Full steel drums, 300 kg and 574 mm across the chimes, travel on a powered roller line. They need a guide on each side that keeps them central and also covers the roller drive chains. One piece should fit either side; we use 80 a year.

Heights are from the roller tops, widths from the line's centre.

- Guiding faces at 290, adjustable by a few millimetres.
- The drum's lower chime, its widest part here, reaches from 0 to 14 high.
- Chain loops lie between 324 and 366 out, and reach 7 high.
- The side channel's top flange is 20 high, from 380 to 425 out. It has M6 threads 407 out, at its middle and 480 to each side.
- Channels follow each other every 1,606.5. Each guide's middle sits 90 upstream of its channel's middle, on both sides, to clear an end stop.

A drifting drum pushes sideways with about 300 N.

This is an angle with one wide leg, so it is laser-cut and folded once from 3 mm S235.

The wide leg lies on the channel's flange and reaches 135 mm, from the flange's outer edge to the guiding face. It roofs over the chain loops with about 13 mm of air. The drum's 300 N pushes parallel to this sheet, its stiffest way, but up to 17.5 mm below its middle. That also bends the sheet with about 5 N·m; spread over only 100 mm of its length, this gives 35 N/mm², far below the 235 at which S235 yields.

The short leg turns down to 4 mm above the rollers. Its flat part ends 15.5 mm above them, so it meets the chime and not the drum's thinner wall. At 290 mm from the centre a drum has 3 mm of play on each side.

Slots 6.6 mm wide let the guide move 5 mm in or out. There are two sets of three, shifted 90 mm either way from the middle. Turned end for end, the piece finds the threads on the opposite side, so one drawing covers both. A length of 1,604.5 mm leaves 2 mm between neighbours. It is powder coated.

The part in build123d (millimetres):

```python
"""Side guide. Origin in its guiding face, level with the channel's top. It covers the chain loops too; with two sets of slots it serves either side."""

from build123d import *

Z = Vector(0, 0, 1)
SIDES = (-1, 1)
CLEAR = {5: 5.5, 6: 6.6, 8: 9, 10: 11, 12: 13.5, 14: 15.5, 16: 17.5}
CHAIN = {"08B": (12.7, 8.5, 7.75, 11.8, 15), "12B": (19.05, 12.1, 11.7, 16.1, 20), "16B": (25.4, 15.9, 17, 21, 32)}  # ISO 606: pitch, roller, inner width, plate height, width
FOLD = 3
LEVEL = 400  # tops of the rollers, above the floor
ROLLER_LINKS = 11.5
ROLLER_PITCH = ROLLER_LINKS * CHAIN["08B"][0]
SECTION_ROLLERS = 11
SECTION_L = SECTION_ROLLERS * ROLLER_PITCH
LINE_W, CHANNEL_Z, CHANNEL_H, CHANNEL_FLANGE = 760, 170, 250, 45
CHANNEL_TOP, FLANGE_Y = CHANNEL_Z + CHANNEL_H, LINE_W / 2 + 27
GUIDE_GAP, GUIDE_SHIFT, GUIDE_SCREWS = 580, 90, (-480, 0, 480)
CHIME_GUIDE_Z = LEVEL + 4  # guides and stop reach down to the drum's lower chime, its widest part near the rollers


def folded(plane, path, t, length, radii=None):
    """Sheet folded along a path, its thickness to the left of it, centred on the plane. Inner radii are 1.5 t unless given."""
    path = [Vector(*p) for p in path]
    ways = [(b - a).normalized() for a, b in zip(path, path[1:])]
    lefts = [Z.cross(w) for w in ways]
    back = [p + (a + b) * (t / (1 + a.dot(b))) for p, a, b in zip(path, [lefts[0], *lefts], [*lefts, lefts[-1]])]
    with BuildSketch(plane) as sketch:
        Polygon(*path, *back[::-1], align=None)
        for k, r in enumerate(radii or [1.5 * t] * (len(path) - 2), 1):
            inner, outer = (back[k], path[k]) if ways[k - 1].cross(ways[k]).Z > 0 else (path[k], back[k])
            fillet(sketch.vertices().sort_by_distance(inner)[0], r)
            fillet(sketch.vertices().sort_by_distance(outer)[0], r + t)
    extrude(sketch.sketch, amount=length / 2, both=True)


width = (LINE_W - GUIDE_GAP) / 2 + CHANNEL_FLANGE
with BuildPart() as part:
    folded(Plane.YZ, [(width, FOLD), (0, FOLD), (0, CHIME_GUIDE_Z - CHANNEL_TOP)], FOLD, SECTION_L - 2)
    with BuildSketch():
        with Locations([(x + s * GUIDE_SHIFT, FLANGE_Y - GUIDE_GAP / 2) for x in GUIDE_SCREWS for s in SIDES]):
            SlotCenterToCenter(10, CLEAR[6], rotation=90)
    extrude(amount=FOLD, mode=Mode.SUBTRACT)

result = part.part
```
